A rocker carries up to four wheels on one fixed axle. It has two of these side members, which stand between the inner and outer tyres.

Datum: x from the axle, y from the rocker's middle, heights from the floor.
- Tyre faces at y = 195 and 237. Nothing may touch them.
- Axle at height 250. A sleeve of 108 mm diameter on it passes through this part, and its 120 mm collar needs a square seat on one face.
- End plates, with inner faces at x = ±254, are welded on between heights 128 and 290.
- The axle pushes up with 230 kN at this part.
- The rocker tilts 4° each way about a lengthwise axis at y = 0, height 360; in two of a cart's eight rockers the axis lies at y = 60. In four, all with the axis at y = 0, this part must stop at 4° against a plate edge above it, height 375, y 208.5 to 223.5. The other four stop on their end plates.
- Both sides' bores must line up. Keep 30 mm of ground clearance when tilted.
- 192 a year.

Between the tyres there are 42 mm. A 30 mm plate of S355 leaves 6 mm on each side.

The plate works as a beam of 508 mm between the end plates. The axle's push gives at most 230 kN × 508 / 4 = 29 kN m, right where the bore weakens it. So the outline is deepest there, from 55 up to 359. With the bore taken out the top edge sees about 88 MPa.

That raised middle is also the stop: its top meets the plate edge above at 4°. The foot, 55 above the floor, comes down about 15 mm at full tilt, or 20 mm where the axis lies at y = 60. That leaves at least 35 mm.

The blank is plasma cut, and four 9 mm holes are drilled to pin it for welding and boring. The 108 mm bore and the 124 mm seat, 2 mm deep, are machined after welding, so the axle runs straight through both sides.

The model, in OpenSCAD:

```openscad
// Rocker side, drawn flat: y is the height above the floor, and z runs outward from the face beside the inner tyre,
// at the brief's y = 201, to the face with the collar's seat, at 231.

$fn = 192;
eps = 0.01;

TYRE_D = 500;
TYRE_W = 190;
AXLE_Z = TYRE_D / 2;
// between tyres: the two inner ones, and an inner and an outer one
CENTRE_GAP = 10;
SIDE_GAP = 42;
INNER_WHEEL_Y = (CENTRE_GAP + TYRE_W) / 2;
OUTER_WHEEL_Y = INNER_WHEEL_Y + TYRE_W + SIDE_GAP;
GAP_Y = (INNER_WHEEL_Y + OUTER_WHEEL_Y) / 2;
ROCK_RANGE = 4;
LEAD_IN = 1;
JIG_D = 9;  // holes by which a piece is pinned for welding and held for boring
SPACER_D = 108;
COLLAR_SEAT = [124, 2];
PLATE_T = 30;
PIVOT_Z = 360;
ROCKER_X = 254;
ROCKER_FOOT = [185, 55];
ROCKER_KNEE_Z = 128;
ROCKER_SHOULDER_Z = 290;
HUMP_X = [70, 150];
SKIRT_Z = 375;
SKIRT_T = 15;
HUMP_Z = PIVOT_Z + (SKIRT_Z - PIVOT_Z) * cos(ROCK_RANGE) - (GAP_Y + SKIRT_T / 2) * sin(ROCK_RANGE);

// A symmetric outline from its right half.
function both_sides(half) =
    concat(half, [for (i = [len(half) - 1 : -1 : 0]) [-half[i][0], half[i][1]]]);

SIDE_JIG = [for (x = [-110, 110], y = [-100, 0]) [x, AXLE_Z + y]];

module rocker_side() {
    difference() {
        linear_extrude(height = PLATE_T)
            polygon(both_sides([
                ROCKER_FOOT,
                [ROCKER_X, ROCKER_KNEE_Z],
                [ROCKER_X, ROCKER_SHOULDER_Z],
                [HUMP_X[1], ROCKER_SHOULDER_Z],
                [HUMP_X[0], HUMP_Z]
            ]));

        translate([0, AXLE_Z, 0]) {
            // collar's seat
            translate([0, 0, PLATE_T - COLLAR_SEAT[1]])
                cylinder(h = COLLAR_SEAT[1] + eps, d = COLLAR_SEAT[0]);
            // spacer's bore and its lead-in
            translate([0, 0, -eps])
                cylinder(h = PLATE_T + 2 * eps, d = SPACER_D);
            translate([0, 0, PLATE_T - COLLAR_SEAT[1] - LEAD_IN])
                cylinder(h = LEAD_IN + eps, r1 = SPACER_D / 2, r2 = SPACER_D / 2 + LEAD_IN + eps);
        }

        for (p = SIDE_JIG)
            translate([p[0], p[1], -eps])
                cylinder(h = PLATE_T + 2 * eps, d = JIG_D);
    }
}

rocker_side();
```
